This half-housing holds the gears and weight of a cat ball's core. From the ball's centre: depth along the axle; x and y across it.

- The wheel turns round it: keep inside 21.3 mm radius and 17.7 mm depth.
- Output gear: 7.2 mm journal on the axle, passing out to the wheel.
- Two gear pins, 1.2 x 8 mm, at (6.74, -5.01) and (6.88, 2.21), feet 15.6 and 16.4 deep; the motor plate holds their other ends. Shock: 33 N on a tooth.
- Motor plate: underside 8.6 deep; 1.7 mm screws at (-9.3, -7.6) and (5.5, 12); 1.6 mm locating pegs at (-7.5, 11.8) and (5, -12.9). A charging plug pushes it with 20 N.
- Motor pinion: pressed on the motor's shaft at (0, -7.6), both ending 11.2 deep; it must not work its way off.
- Steel weights, 18.4 mm radius, lie 4.5 deep, with 4.4 mm slots at 215 and 325 degrees.
- Other half: meets at depth 0; three 2 x 8 mm screws at 16.6 mm radius, at 90, 215 and 325 degrees; it rests 3.7 mm beyond the joint.
- 300,000 a year.

Gear centres, plate and weights all take their places from this one piece, so it is a single ABS moulding. Every feature draws along the axle and needs no slide.

The shell is part of a 20.4 mm sphere with a 1.2 mm wall, which leaves 0.9 mm to the wheel. It ends in a flat floor, 16.6 mm deep. A boss carries the journal's bearing on to 17.4 mm; the bore is 7.32 mm wide and 2.3 long. The pins stand in blind holes of 1.22 mm.

Three posts grow from the wall. The lower two pass through the slots in the weights, so a knock goes into the case. All three rise 3.7 mm past the joint and end in spigots that centre the other half, with the screw holes inside them.

Pegs and screw bosses hold the motor plate, and two ledges near its rim take the plug's push. Three ribs carry the weights.

The model, in CadQuery:

```python
"""Gear case. The drive half of the core. The origin is the ball's centre, in the plane of the joint; depth runs along -Z, and Y is up."""

import math
import cadquery as cq

DRAFT, WALL_DRAFT = 0.7, 0.55
LEAD = 0.3  # lead-in chamfers
RUN = 0.3  # gap to the wheel and to the motor's pinion
FIT = 0.2  # gap over the weights
WALL = 1.2
WELL_FLOOR = 18.9
CORE_R = 20.4
CORE_END = 16.6
THRUST = WELL_FLOOR - WALL - RUN
GEAR_FLOOR = -15.1
POST_R, POST_ANGLES = 16.6, (90, 215, 325)  # the lower two pass through the ballast and key it
POST_D, SPIGOT_D, SPIGOT_H = 4.2, 3.6, 0.8
CASE_SCREW, CASE_FLANGE = (2, 8), 2.2
SMALL_SCREW, SMALL_BOSS_D = (1.7, 5), 3.8
PILOT = 0.8  # pilot holes, as a share of the screw
PLATE_UNDER = -8.6
PLATE_T = 1.8
PLATE_TOP = PLATE_UNDER + PLATE_T
PLATE_SCREWS, PLATE_SCREW_SUNK = [(-9.3, -7.6), (5.5, 12)], 0.4
PLATE_PEGS, PEG_D, PEG_POST_D = [(-7.5, 11.8), (5, -12.9)], 1.6, 3
REST_R, REST_ANGLES = 14.8, (6, 174)  # ledges under the plate take the push of the USB plug
PILLAR_CORE = 2.2
MODULE, PINION_Z, WHEEL_Z = 0.4, 9, 27
CENTRES = MODULE * (PINION_Z + WHEEL_Z) / 2 + 0.02
WHEEL_W = 1.2
GEAR_HUB_D = 2.6
END_FLOAT, GEAR_GAP = 0.15, 0.6
JOURNAL_PLAY = 0.12
PIN_PLAY = 0.02
PIN_D = 1.2
PIN_FEET = (-15.6, -16.4)
PIN_FLOOR = 0.7
PIN_BOSS_D = 3.5
JOURNAL_D = 7.2
FIRST_ANGLE = 21  # of the first gear, seen from the motor
MOTOR_AT = (0, -7.6)
SHAFT_L = 4.4
BALLAST_T = 4
BALLAST_SEAT = -4.5
BALLASTS = 2
SEAT_R, SEAT_ANGLES = 15.6, (194, 270, 346)  # ribs of the gear case that the ballast lies on


def polar(r, angle, about=(0, 0)):
    return about[0] + r * math.cos(math.radians(angle)), about[1] + r * math.sin(math.radians(angle))


def bearing(a, b):
    return math.degrees(math.atan2(b[1] - a[1], b[0] - a[0]))


FIRST_AT = polar(CENTRES, FIRST_ANGLE, MOTOR_AT)
SECOND_AT = polar(CENTRES, bearing((0, 0), FIRST_AT) + math.degrees(math.acos(math.hypot(*FIRST_AT) / 2 / CENTRES)))
SECOND_FOOT = GEAR_FLOOR + END_FLOAT
FIRST_FOOT = SECOND_FOOT + WHEEL_W + GEAR_GAP
PINS = list(zip((FIRST_AT, SECOND_AT), PIN_FEET))
POSTS = [polar(POST_R, a) for a in POST_ANGLES]
BALLAST_FACE = BALLAST_SEAT + BALLASTS * BALLAST_T
POST_TOP = BALLAST_FACE + FIT
CASE_SEAT = POST_TOP + CASE_FLANGE


def ball_slice(r, z0, z1):
    slab = cq.Workplane("XY").workplane(offset=z0).box(3 * r, 3 * r, z1 - z0, centered=(True, True, False))
    return cq.Workplane("XY").sphere(r).intersect(slab)


def turned(at, points):
    """A profile of (radius, z) points, revolved about the Z line through at."""
    return cq.Workplane("XZ").polyline(points).close().revolve(360, (0, 0), (0, 1)).translate((*at, 0))


def bore(at, d, mouth, floor, lead=LEAD, draft=0):
    """A hole along Z, with a lead-in at its mouth; d holds at half its depth."""
    way, lean = math.copysign(1, floor - mouth), abs(floor - mouth) / 2 * math.tan(math.radians(draft))
    return turned(at, [(0, mouth), (d / 2 + lean + lead, mouth), (d / 2 + lean, mouth + way * lead), (d / 2 - lean, floor), (0, floor)])


def peg(at, d, root, tip, lead=LEAD):
    """A pin along Z, with a chamfered tip."""
    way = math.copysign(1, tip - root)
    return turned(at, [(0, root), (d / 2, root), (d / 2, tip - way * lead), (d / 2 - lead, tip), (0, tip)])


def post_slot(width, r, angle, top):
    """A drafted slot that starts at r, as the three case screws do, and runs out through the core's wall."""
    return (
        cq.Workplane("XY", origin=(*polar(r + 4, angle), top))
        .slot2D(8 + width, width, angle)
        .extrude(-CORE_END - top, taper=-DRAFT)
    )


pilot_floor = CASE_SEAT - CASE_SCREW[1] - 1.5

fittings = cq.Workplane("XY")
for width, r, angles, top in (
    (POST_D, POST_R, POST_ANGLES, 0),
    (WALL, SEAT_R, SEAT_ANGLES, BALLAST_SEAT),
    (PEG_POST_D, REST_R, REST_ANGLES, PLATE_UNDER),
):
    for angle in angles:
        fittings = fittings.union(post_slot(width, r, angle, top))
for places, d, top in (
    (PLATE_SCREWS, SMALL_BOSS_D, PLATE_UNDER),
    (PLATE_PEGS, PEG_POST_D, PLATE_UNDER),
    ([FIRST_AT], SMALL_BOSS_D, FIRST_FOOT - END_FLOAT),
    ([MOTOR_AT], GEAR_HUB_D, PLATE_TOP - SHAFT_L - RUN),  # the last keeps the pinion on its shaft
):
    fittings = fittings.union(
        cq.Workplane("XY").workplane(offset=top).pushPoints(places).circle(d / 2).extrude(-CORE_END - top, taper=-DRAFT)
    )
fittings = fittings.intersect(ball_slice(CORE_R - WALL / 2, GEAR_FLOOR - 0.5, 0))

p = (
    ball_slice(CORE_R, -CORE_END, 0)
    .cut(ball_slice(CORE_R - WALL, GEAR_FLOOR, 0))
    .union(fittings)
    .union(peg((0, 0), JOURNAL_D + 2 * WALL + 0.6, -CORE_END, -THRUST))
    .union(peg(SECOND_AT, PIN_BOSS_D, -CORE_END, PIN_FEET[1] - PIN_FLOOR, 0.2))
    .cut(bore((0, 0), JOURNAL_D + JOURNAL_PLAY, GEAR_FLOOR, -THRUST))
)
for at in PLATE_PEGS:
    p = p.union(peg(at, PEG_D, PLATE_UNDER, PLATE_TOP))
# the posts rise through the ballast
p = p.union(cq.Workplane("XY").pushPoints(POSTS).circle(POST_D / 2 - 0.01).extrude(POST_TOP, taper=WALL_DRAFT))
for at in POSTS:
    p = (
        p.union(peg(at, SPIGOT_D, POST_TOP, POST_TOP + SPIGOT_H))
        .cut(bore(at, PILOT * CASE_SCREW[0], POST_TOP + SPIGOT_H, pilot_floor, 0.25, DRAFT))
        .cut(bore(at, PILLAR_CORE, -CORE_END, pilot_floor - WALL, 0.1, DRAFT))
    )
for at in PLATE_SCREWS:
    p = p.cut(bore(at, PILOT * SMALL_SCREW[0], PLATE_UNDER, PLATE_TOP - PLATE_SCREW_SUNK - SMALL_SCREW[1] - 0.8, LEAD, DRAFT))
for (at, foot), gear_foot in zip(PINS, (FIRST_FOOT, SECOND_FOOT)):
    p = p.cut(bore(at, PIN_D + PIN_PLAY, gear_foot - END_FLOAT, foot, 0.15))

result = p
```
